The floor of an electric gripper carries its linear rail and its drive. Heights are from the tool face above, x is the front and y the stroke. It closes a shell of 76 × 104 mm with 2.2 mm walls, whose lower edge is at z = −111 and has M3 threads at (±31.8, ±45.8), in corner blocks that reach in to x = ±29 and y = ±43. A rail 9 mm wide and 96 long hangs along y from z = −107, on M3 screws at y = ±10 and ±30. Its two carriages, 20 mm wide and 28.9 long, fill z = −109 to −117 and reach y = ±48.45 when the gripper is open. Two jaws 40 mm wide run under it, their tops at z = −117, and finger feet pass at z = −123. From each jaw a horn, x 11 to 20 and y 22 to 41.5, rises into the shell and moves 14.5 mm toward the middle; the second jaw is turned by 180°. The drive stands at z = −102 on M3 studs at (±27, ±32), placed by 4 mm dowels at (27, 10) and (−27, −10). Its pinion, in the middle, moves a rack on each horn at z = −98. Each finger presses with up to 45 N at z = −192. Yearly need: 3,000.

Rail, drive and shell all take their position from this one piece, so I mill it from 6061-T6 plate on both sides and powder-coat it, with the well, the raised centre and all holes masked: the coat would lift the rail and close the dowel holes and threads.

From below, a channel 42 mm wide gives the jaws 1 mm at each side. A well 97 mm long within it holds the rail against a 5 mm web. Closed ends would stand only 0.05 mm from the open carriages, less than milling holds, so the carriages' end caps could strike them. A slot 22 mm wide therefore runs through both ends, level with the well's floor; the carriages have 1 mm at each side in it and 1.35 mm to the shell's wall. Two 3 mm dowel holes at x = −6 set the rail's edge, since its screws alone would let it lie askew. Two slots pass the horns, with 0.6 mm beside them and 3 mm beyond each end of travel.

The outer rim is 10 mm thick and ends at z = −121, 2 mm above the finger feet. A raised centre enters the shell with 0.3 mm of play and locates it. The corner screws' heads are sunk 4 mm.

The racks hold the fingers' pinch at z = −98, 94 mm above the tips' grip, so it bends the bed with 45 × 94 = 4,230 N mm. The two solid flanks, each about 17 × 19 mm, take that at some 2 MPa.

The part in build123d (millimetres):

```python
"""Gripper bed. Closes the shell below and carries the rail in its channel."""

from math import acos, sin, tan
from build123d import *

PITCH = {2: 0.4, 3: 0.5, 4: 0.7, 6: 1, 8: 0.5, 12: 1, 16: 1.5}
CLEAR = {3: 3.4, 4: 4.5, 6: 6.6}
DOWEL = (3, 8)
POST_THREAD = 7
BOX_X, BOX_Y, SHELL_Z, BED_Z = 38, 52, -111, -121
SHELL_WALL = 2.2
CORNER = 8
CORNER_SCREW = 5.2
INNER_R = 3.5
CHANNEL_X, CHANNEL_Z, BED_BEVEL = 21, -115, 2
BED_PLAY = 0.3
BED_SINK = (6, 4)
RAIL_Z = -107
WEB_Z = -102
RAIL_HOLES = (-30, -10, 10, 30)
WELL_Y = 48.5
END_SLOT = 22  # through both ends of the well, clear of the open carriages
JAW_X = 20
JAW_Y = (22, 49)
HORN_X = 11
HORN_Y = 41.5
RAIL_DOWELS = [(-6, 20), (-6, -20)]
BRIDGE_POSTS = (27, 32)
BRIDGE_DOWEL, BRIDGE_DOWEL_IN, BRIDGE_DOWELS = (4, 24), 6, [(27, 10), (-27, -10)]  # they centre the pinion between the racks
FINGER_Y = 22.5
TOE = 8
STROKE = FINGER_Y - TOE
UP = (Align.CENTER, Align.CENTER, Align.MIN)
FLIP = Rot(180, 0, 0)


def four(x, y, z=0):
    return [(x, y, z), (-x, y, z), (-x, -y, z), (x, -y, z)]


def outline(profile):
    """Corners (r, z), (r, z, chamfer) or (r, z, -radius) as a chain of (point, middle of the arc that leads to it)."""
    chain = []
    for before, corner, after in zip(profile[-1:] + profile, profile, profile[1:] + profile[:1]):
        p, size = Vector(corner[:2]), corner[2] if len(corner) > 2 else 0
        a, b = ((Vector(q[:2]) - p).normalized() for q in (before, after))
        if size > 0:
            chain += [(p + a * size, None), (p + b * size, None)]
        elif size < 0:
            half = acos(a.dot(b)) / 2
            leg = -size / tan(half)
            chain += [(p + a * leg, None), (p + b * leg, p + (a + b).normalized() * (size - size / sin(half)))]
        else:
            chain.append((p, None))
    return chain


def section(profile, plane=Plane.XZ):
    """The sketch of a profile; on XZ it is the half section of a round piece."""
    chain = outline(profile)
    with BuildSketch(plane) as sketch:
        with BuildLine():
            for (start, _), (end, middle) in zip(chain[-1:] + chain, chain):
                Line(start, end) if middle is None else ThreePointArc(start, middle, end)
        make_face()
    return sketch.sketch


def turned(profile):
    with BuildPart() as part:
        revolve(section(profile), Axis.Z)
    return part.part


def drilled(d, depth, head=0, head_depth=0):
    """A hole down from z = 0, with a counterbore if one is given."""
    mouth = [(d / 2, -head_depth), (head / 2, -head_depth), (head / 2, 0)] if head else [(d / 2, 0)]
    return turned([(0, 0), (0, -depth), (d / 2, -depth), *mouth])


def tapped(m, depth):
    """A blind thread, with its core hole three pitches deeper."""
    return drilled(m - PITCH[m], depth + 3 * PITCH[m], m, depth)


def reamed(d, depth, under=1):
    """A blind reamed hole, with its drilled hole a little deeper."""
    return drilled(d - 0.2, depth + under, d, depth)


CORNER_SCREWS = (BOX_X - CORNER_SCREW - 1, BOX_Y - CORNER_SCREW - 1)


def shell_room(play=0):
    """The inside of the shell's profile, with a block for the screws in each corner."""
    x, y, cx, cy = BOX_X - SHELL_WALL - play, BOX_Y - SHELL_WALL - play, BOX_X - CORNER - 1 - play, BOX_Y - CORNER - 1 - play
    quarter = [(x, cy, -1), (cx, cy, -INNER_R - play), (cx, y, -1)]
    return [(sx * px, sy * py, r) for sx, sy in ((1, 1), (-1, 1), (-1, -1), (1, -1)) for px, py, r in quarter[::sx * sy]]


def rounded_box(x, y, r):
    return [(px, py, -r) for px, py, _ in four(x, y)]


def horn_slot():
    low, high = JAW_Y[0] - STROKE - 3, HORN_Y + 3
    return [(x, y, -2.5) for x, y in ((HORN_X - 0.6, low), (JAW_X + 0.6, low), (JAW_X + 0.6, high), (HORN_X - 0.6, high))]


with BuildPart() as bed:
    extrude(section(rounded_box(BOX_X, BOX_Y, 1), Plane.XY.offset(BED_Z)), SHELL_Z - BED_Z)
    for side in (-1, 1):
        edge = [(side * (BOX_X - BED_BEVEL), BED_Z), (side * BOX_X, BED_Z), (side * BOX_X, BED_Z + BED_BEVEL)]
        extrude(section(edge), BOX_Y, both=True, mode=Mode.SUBTRACT)
    extrude(section(shell_room(BED_PLAY), Plane.XY.offset(SHELL_Z)), WEB_Z - SHELL_Z)
    with Locations((0, 0, BED_Z)):
        Box(2 * CHANNEL_X, 2 * BOX_Y, CHANNEL_Z - BED_Z, align=UP, mode=Mode.SUBTRACT)
        Box(END_SLOT, 2 * BOX_Y, RAIL_Z - BED_Z, align=UP, mode=Mode.SUBTRACT)
    extrude(section(rounded_box(CHANNEL_X, WELL_Y, 5), Plane.XY.offset(BED_Z)), RAIL_Z - BED_Z, mode=Mode.SUBTRACT)
    for turn in (0, 180):
        extrude(section(horn_slot(), Plane.XY.offset(RAIL_Z).rotated((0, 0, turn))), WEB_Z - RAIL_Z, mode=Mode.SUBTRACT)
    with Locations(*[(0, y, RAIL_Z) for y in RAIL_HOLES]):
        Hole(3 / 2)
    with Locations(*[(x, y, RAIL_Z) for x, y in RAIL_DOWELS]):
        Hole(DOWEL[0] / 2)
    with Locations(*[(x, y, WEB_Z) for x, y in BRIDGE_DOWELS]):
        add(reamed(BRIDGE_DOWEL[0], BRIDGE_DOWEL_IN), mode=Mode.SUBTRACT)
    with Locations(*four(*BRIDGE_POSTS, WEB_Z)):
        add(tapped(3, POST_THREAD), mode=Mode.SUBTRACT)
    with Locations(*[Pos(p) * FLIP for p in four(*CORNER_SCREWS, BED_Z)]):
        add(drilled(CLEAR[3], SHELL_Z - BED_Z, *BED_SINK), mode=Mode.SUBTRACT)

result = bed.part
```
